Inside a robot's base, a circuit board or a fuse block has to stand upright beside a servo drive. One design serves both, 200 a year.

Datum: the floor, at the back plane of the upright, centred on the drive; the drive lies toward −y.
- Drive: base 96 × 64 mm, from y = −6 to −70, held to the floor by M4 screws at (−43, −38) and (43, −63). It is 32 mm high and gives its heat to the floor.
- Board (96 × 68 mm) or fuse block (120 × 68 mm, 220 g): M3 screws at x = ±43, at heights of 43 and 101 mm, facing −y.
- A second drive hangs overhead, its underside at 109 mm.
- The base shakes with the robot's picks.
- No screws into the floor beyond the drive's own.

With no floor screws of its own, the carrier borrows the drive's: its foot lies under the drive and is clamped by the same two M4. The foot is aluminium and as wide and deep as the drive's base, so heat still passes down over the full area.

It is 3 mm 5052 sheet, laser cut with one bend. The inside radius of 3 mm ends 6 mm from the back, just where the drive's base begins.

The upright is 107 mm high. That covers the upper screws at 101 mm and stays 2 mm under the hanging drive. The four M3 holes are tapped straight into the sheet, which gives six turns of thread, so no nuts have to be held behind it. Full width, 96 mm, keeps the upright stiff against shaking.

The part in CadQuery (millimetres):

```python
"""Carrier. An upright for the motion board or the fuse block; its foot lies under a drive, and points to -y."""

import cadquery as cq

CLEAR = {2: 2.4, 3: 3.4, 4: 4.5, 5: 5.5, 6: 6.6, 8: 9, 10: 11}
DRIVE_AT = (-17, -77)
DRIVE_BASE = (96, 64, 4)
DRIVE_HOLES = [(-43, 0), (43, -25)]
CARRIER_Y, CARRIER_T, CARRIER_H, CARRIER_Z = -39, 3, 107, 72  # its back (from the robot's axis, like DRIVE_AT; the part is drawn with its back at y = 0), thickness and height, and the middle of what it carries
BOARD_HOLES = [(x, y) for x in (-43, 43) for y in (-29, 29)]

CARRIER_FOOT = CARRIER_Y - DRIVE_AT[1] + DRIVE_BASE[1] / 2
CARRIER_HOLES = [(x, y + DRIVE_AT[1] - CARRIER_Y) for x, y in DRIVE_HOLES]

carrier = (
    cq.Workplane("YZ")
    .polyline([
        (0, 0),
        (-CARRIER_FOOT, 0),
        (-CARRIER_FOOT, CARRIER_T),
        (-CARRIER_T, CARRIER_T),
        (-CARRIER_T, CARRIER_H),
        (0, CARRIER_H),
    ])
    .close()
    .extrude(DRIVE_BASE[0] / 2, both=True)
    .edges(cq.selectors.NearestToPointSelector((0, -CARRIER_T, CARRIER_T)))
    .fillet(CARRIER_T)
    .edges(cq.selectors.NearestToPointSelector((0, 0, 0)))
    .fillet(2 * CARRIER_T)
    .copyWorkplane(cq.Workplane("XY", origin=(0, 0, CARRIER_T)))
    .pushPoints(CARRIER_HOLES)
    .hole(CLEAR[4], CARRIER_T)
    .copyWorkplane(cq.Workplane("XZ", origin=(0, -CARRIER_T, CARRIER_Z)))
    .pushPoints(BOARD_HOLES)
    .hole(3, CARRIER_T)
)

result = carrier
```
